Technicians reach an oven's switchgear by taking off one cover on the outer side of its control column. In use that cover must keep fingers from 220 V terminals and let out the heat of two relays, 13 + 3 = 16 W, without a fan.

The column is 762 mm high. Its front and rear panels have edges folded round the side, which leave an opening 486 mm wide between them. Top and bottom trays have side edges 20 mm high, on which the cover lies. These take 4.2 mm tapping screws 11 mm from the column's ends, at mid-depth and 200 mm to either side.

The larger relay's heat sink stands 275 mm below mid-height and 117 mm behind mid-depth. Pipe fittings stand about 20 mm from the cover's outer face. The air is that of a laboratory, and the outside is wiped down. Make 300 a year.

Sixteen watts can leave by natural draught if air enters low and leaves high. I cut two fields of slots, centred 250 mm below and above mid-height. The lower one lies beside the heat sink, and the 500 mm between them drives the flow. Each field has 32 slots of 60 × 4 mm, about 76 cm² open. At 4 mm wide they keep a finger out.

The cover is 1.52 mm DC01, laser-cut, folded and powder-coated. It is 485 mm wide, so 0.5 mm stays free at each side of the opening. Both upright edges turn in 14 mm, which stiffens a sheet held only at top and bottom and still clears the pipe fittings. They stop 21 mm short of each end, because the trays' 20 mm edges are there.

Six screws hold it. Their 5.5 mm holes give 0.65 mm of play each way round a 4.2 mm screw, for the scatter of the welded column.

A 220 V wire that came loose could make the cover live, and through its powder coat the screws can't be relied on to earth it. So before coating, an M5 earthing stud is welded to its inner face, 330 mm above mid-height and 37 mm behind mid-depth, and its seat must be kept free of powder. A green-yellow wire of 2.5 mm² then joins it to the cabinet's earth. The stud is a part of its own, and the program below draws the sheet without it.

The part in CadQuery (millimetres):

```python
"""Side cover. Slotted low and high, so that air rises past the relay."""

import cadquery as cq

T = 1.52  # housing, door, racks
RELIEF = 0.5  # by which a corner notch reaches past the bend
COVER_HOLE = 5.5
HALF_H = 381
DEPTH = 636
FLANGE = 20
COLUMN_Y = 90
COLUMN_RETURN = 30
COVER_RETURN = 14
SEAM_Z = HALF_H - 11
RETURN_Z = HALF_H - FLANGE - 1  # upright flanges stop short of the trays
SIDE_SCREW_Y = (-200, 0, 200)
VENT_SLOT, VENT_PITCH, VENT_COUNT, VENT_Z = (60, 4), (75, 12), (4, 8), 250


def channel(width, height, length, t):
    """A folded U along y, its back on top at z = 0; the inside radius is t."""
    base = cq.Workplane("XY", origin=(0, 0, -height))
    outside = base.box(width, length, height, centered=(True, True, False)).edges("|Y and >Z").fillet(2 * t)
    inside = base.box(width - 2 * t, length, height - t, centered=(True, True, False)).edges("|Y and >Z").fillet(t)
    return outside.cut(inside)


width = DEPTH - COLUMN_Y - 2 * COLUMN_RETURN - 1
cover = channel(width, COVER_RETURN, 2 * HALF_H, T)

notch_x, notch_y = 2 * T + RELIEF, HALF_H - RETURN_Z
notches = (
    cq.Workplane("XY")
    .rarray(width - notch_x, 2 * HALF_H - notch_y, 2, 2)
    .rect(notch_x, notch_y)
    .extrude(-COVER_RETURN)
)
vents = cq.Workplane("XY").rarray(*VENT_PITCH, *VENT_COUNT).slot2D(*VENT_SLOT).extrude(-T)
screw_holes = (
    cq.Workplane("XY")
    .pushPoints([(y, z) for y in SIDE_SCREW_Y for z in (-SEAM_Z, SEAM_Z)])
    .circle(COVER_HOLE / 2)
    .extrude(-COVER_RETURN)
)

result = (
    cover.cut(notches)
    .cut(vents.translate((0, -VENT_Z, 0)))
    .cut(vents.translate((0, VENT_Z, 0)))
    .cut(screw_holes)
)
```
